A robot's formed ASA cover, at most 15 kg with its fittings, rests on six rubber mounts, and under each rear fender something must fill the space between the level mount and the curved sheet. The datum is the centre of the mount's top, which is 30 mm across with an M8 stud standing 20 mm up. The sheet's underside is about 60 mm above it. Toward the tail it falls ever more steeply: about 77 mm high 25 mm in front of the stud, and 35 mm high 25 mm behind it. Crosswise it is level. The piece is bonded to the sheet, and the stud must be able to be unscrewed again. Ruts bring up to 3 g, which puts about 75 N on each mount, in sun and rain. It is made 40 times a year.

The top must follow a curve that no stock block has, and 40 a year would not repay a mould, so I print it. ASA stands sun and rain, and being the cover's own plastic it bonds well and expands at the same rate.

It is printed standing on its flat foot, which keeps the face on the mount true and needs no supports. The foot is 50 × 90 mm with 8 mm corners, much wider than the mount, to spread the load into the thin sheet. Along the slope the bonded face comes to over 5,000 mm², so 75 N means less than 0.02 MPa.

A printed thread would wear when the stud is unscrewed. An M8 insert, 13 mm long, is therefore melted into a 9 mm hole from below. The hole is 23 mm deep, so the 20 mm stud does not touch its end.

CAD program (FreeCAD, mm):

```python
"""Rear pad."""

import FreeCAD as App
import Part
from FreeCAD import Vector

SHELL_NET = [
    (-826, 320, -820, 70, 320, -796, 150, 320, -786, 212, 320),
    (-816, 400, -809, 85, 400, -779, 160, 400, -748, 312, 402),
    (-797, 495, -786, 118, 495, -732, 198, 472, -698, 398, 470),
    (-764, 592, -748, 160, 587, -652, 258, 528, -624, 484, 520),
    (-698, 680, -678, 200, 672, -552, 302, 582, -544, 542, 569),
    (-590, 760, -572, 232, 748, -458, 310, 634, -458, 557, 624),
    (-456, 824, -444, 252, 812, -372, 302, 679, -372, 565, 679),
    (-335, 864, -325, 258, 858, -292, 298, 727, -292, 568, 727),
    (-288, 870, -288, 258, 870, -215, 298, 773, -215, 569, 773),
    (-226, 870, -226, 258, 870, -140, 300, 811, -140, 570, 811),
    (-100, 870, -100, 258, 870, -50, 302, 832, -50, 570, 832),
    (35, 870, 35, 258, 870, 50, 302, 836, 50, 570, 836),
    (120, 870, 120, 258, 870, 135, 302, 822, 135, 570, 822),
    (185, 852, 180, 258, 848, 200, 302, 772, 200, 570, 772),
    (250, 760, 245, 258, 750, 253, 302, 682, 253, 570, 682),
    (320, 610, 315, 258, 600, 308, 302, 545, 308, 570, 545),
]
SHELL_WALL = 3.5
RIM_ROLL = Vector(-0.2, 0.45, -0.87)  # the way the edge is rolled down
HOOP = 30
HOOP_X = (-215, 170)
HOOP_Z = 680
MOUNT_Y, MOUNT_H, PAD = 445, 30, (50, 90)  # rubber mounts under bonded pads
SHOE_T = 3
PAD_Z = HOOP_Z + HOOP / 2 + SHOE_T + MOUNT_H


def blend(points, t, slope=False):
    """The point at t of the cubic B-spline that the points guide, or its slope there."""
    points = [points[0] * 2 - points[1], *points, points[-1] * 2 - points[-2]]
    k = min(int(t), len(points) - 4)
    t, u = t - k, 1 + k - t
    if slope:
        weights = (-3 * u * u, 9 * t * t - 12 * t, 12 * u - 9 * u * u, 3 * t * t)
    else:
        weights = (u**3, 3 * t**3 - 6 * t * t + 4, 3 * u**3 - 6 * u * u + 4, t**3)
    return sum((p * (w / 6) for p, w in zip(points[k:], weights)), Vector())


def shell_row(row):
    """The guide points from rim to rim: a crowned bonnet, its flank, the fender and the rolled edge."""
    ridge, shoulder = Vector(row[0], 0, row[1]), Vector(*row[2:5])
    valley, edge = Vector(*row[5:8]), Vector(*row[8:])
    fall = shoulder - ridge
    half = [*(ridge + Vector(fall.x * f * f, fall.y * f, fall.z * f * f) for f in (0.4, 0.75)), shoulder,
            *(valley + (edge - valley) * f for f in (0, 0.2, 0.55, 0.88, 1)), edge + RIM_ROLL * 32, edge + RIM_ROLL * 80]
    return [Vector(p.x, -p.y, p.z) for p in half[::-1]] + [ridge] + half


def skin_sections():
    """Points and normals of the outer face, three to each span of the net."""
    columns = list(zip(*map(shell_row, SHELL_NET)))
    sections = []
    for i in range(3 * len(SHELL_NET) - 2):
        row = [blend(c, i / 3) for c in columns]
        along = [blend(c, i / 3, True) for c in columns]
        section = []
        for j in range(3 * len(row) - 2):
            normal = blend(along, j / 3).cross(blend(row, j / 3, True))
            normal.normalize()
            section.append((blend(row, j / 3), normal))
        sections.append(section)
    return sections


def skin(inset):
    wires = []
    for section in skin_sections():
        curve = Part.BSplineCurve()
        curve.interpolate(Points=[p - n * inset for p, n in section],
                          Parameters=[float(k) for k in range(len(section))])
        wires.append(Part.Wire([curve.toShape()]))
    return Part.makeLoft(wires, False, False, False, 8).Faces[0]


MOUNT_INSERT = (8, 13)  # heat-set, in holes 1 mm over their thread
at = Vector(HOOP_X[1], MOUNT_Y, PAD_Z)
size = PAD
high = 79

block = Part.makeBox(size[0], size[1], high, Vector(-size[0] / 2, -size[1] / 2, 0))
block = block.makeFillet(8, [e for e in block.Edges if e.BoundBox.ZLength > high / 2])

# the skin splits the block, and the pad is the piece below it
pieces, _ = block.generalFuse([skin(SHELL_WALL).translated(-at)])
pad = min(pieces.Solids, key=lambda s: s.CenterOfMass.z)
pad = pad.cut(Part.makeCylinder((MOUNT_INSERT[0] + 1) / 2, 23))

result = pad
Part.show(result)
```
